Staff lock and unlock a steriliser's lid by sliding a small knob along a slot in its front. Please design that knob.

It sits on the end of a steel lever, 10 mm wide and 4 mm thick, lying flat. In mid-travel the lever's end stands 18 mm in front of the slotted plate. The lever swings 7° each way about an upright axis 349 mm behind the plate's face, so its end comes closer to the plate at both ends of the slot. The knob must not rub there. An upright M3 thread goes through the lever 6 mm from its end, for a set screw put in from below.

Fingers, often gloved, push sideways with up to 50 N. The knob must not pull off. It is wiped with 70% ethanol; if plastic, it must meet UL 94 V-0. We need 600 a year.

This is a finger grip, 15 mm wide, 21 mm high and 16 mm deep, injection moulded in PC-ABS V0 with 1° draft. The front edge is rounded by 3 mm for the fingers. Resistance to ethanol still needs a test.

The socket is 13 mm deep. Its mouth is 0.3 mm larger than the lever, so the knob starts easily. It narrows inward, and over about the last 4 mm it is up to 0.08 mm tighter than the lever and takes out the play. A 3.2 mm hole, drilled from below, lets the set screw into the lever's thread, so a pull can't draw the knob off.

Two pockets, above and below the socket, keep the walls at about 2 to 3 mm. Without them there would be over 8 mm of solid plastic on each side, which would sink.

The back face stands 5 mm off the plate in mid-travel and still 1.4 mm at the slot's ends.

CAD program (FreeCAD, mm):

```python
"""Knob. Its back face, toward the plate, lies on z = 0; z runs toward the user and y upward."""

import math

import FreeCAD as App
import Part
from FreeCAD import Vector

RING_T = 4
LEVER_W = 10
LEVER_END = 367
KNOB_R, KNOB_L, KNOB_SCREW_AT = 354, 16, 7
DRAFT = 1


def inset(height):
    """How far the draft brings a wall in over a height."""
    return height * math.tan(math.radians(DRAFT))


def rectangle(length, width, z):
    x, y = length / 2, width / 2
    return Part.makePolygon(
        [Vector(-x, -y, z), Vector(x, -y, z), Vector(x, y, z), Vector(-x, y, z), Vector(-x, -y, z)]
    )


def rounded_rectangle(length, width, r, z):
    x, y = length / 2, width / 2
    c = r * (1 - math.sqrt(0.5))  # from the sharp corner to the middle of the arc
    edges = [
        Part.LineSegment(Vector(r - x, -y, z), Vector(x - r, -y, z)),
        Part.Arc(Vector(x - r, -y, z), Vector(x - c, c - y, z), Vector(x, r - y, z)),
        Part.LineSegment(Vector(x, r - y, z), Vector(x, y - r, z)),
        Part.Arc(Vector(x, y - r, z), Vector(x - c, y - c, z), Vector(x - r, y, z)),
        Part.LineSegment(Vector(x - r, y, z), Vector(r - x, y, z)),
        Part.Arc(Vector(r - x, y, z), Vector(c - x, y - c, z), Vector(-x, y - r, z)),
        Part.LineSegment(Vector(-x, y - r, z), Vector(-x, r - y, z)),
        Part.Arc(Vector(-x, r - y, z), Vector(c - x, c - y, z), Vector(r - x, -y, z)),
    ]
    return Part.Wire([e.toShape() for e in edges])


def slot(length, width, z):
    r = width / 2
    x = length / 2 - r
    edges = [
        Part.LineSegment(Vector(-x, -r, z), Vector(x, -r, z)),
        Part.Arc(Vector(x, -r, z), Vector(x + r, 0, z), Vector(x, r, z)),
        Part.LineSegment(Vector(x, r, z), Vector(-x, r, z)),
        Part.Arc(Vector(-x, r, z), Vector(-x - r, 0, z), Vector(-x, -r, z)),
    ]
    return Part.Wire([e.toShape() for e in edges])


def knob_body():
    d = inset(KNOB_L)
    body = Part.makeLoft(
        [
            rounded_rectangle(15, 21, 4.5, 0),
            rounded_rectangle(15 - 2 * d, 21 - 2 * d, 4.5 - d, KNOB_L),
        ],
        True,
        True,
    )
    top = [e for e in body.Edges if e.CenterOfMass.z > KNOB_L - 0.01]
    return body.makeFillet(3, top)


drilled = True

knob = knob_body()

length, width, depth = LEVER_W - 0.08, RING_T - 0.08, LEVER_END - KNOB_R
knob = knob.cut(Part.makeBox(length, width, depth, Vector(-length / 2, -width / 2, 0)))

# lead-in
length, width, d = LEVER_W + 0.3, RING_T + 0.3, inset(12)
lead_in = Part.makeLoft(
    [rectangle(length, width, 0), rectangle(length - 2 * d, width - 2 * d, 12)], True, True
)
knob = knob.cut(lead_in)

d = inset(depth)
pocket = Part.makeLoft([slot(9.5, 4, 0), slot(9.5 - 2 * d, 4 - 2 * d, depth)], True, True)
for y in (-12.5 / 2, 12.5 / 2):
    knob = knob.cut(pocket.translated(Vector(0, y, 0)))

if drilled:
    # for the set screw, from below
    knob = knob.cut(Part.makeCylinder(1.6, 10, Vector(0, -10.5, KNOB_SCREW_AT), Vector(0, 1, 0)))

result = knob
Part.show(result)
```
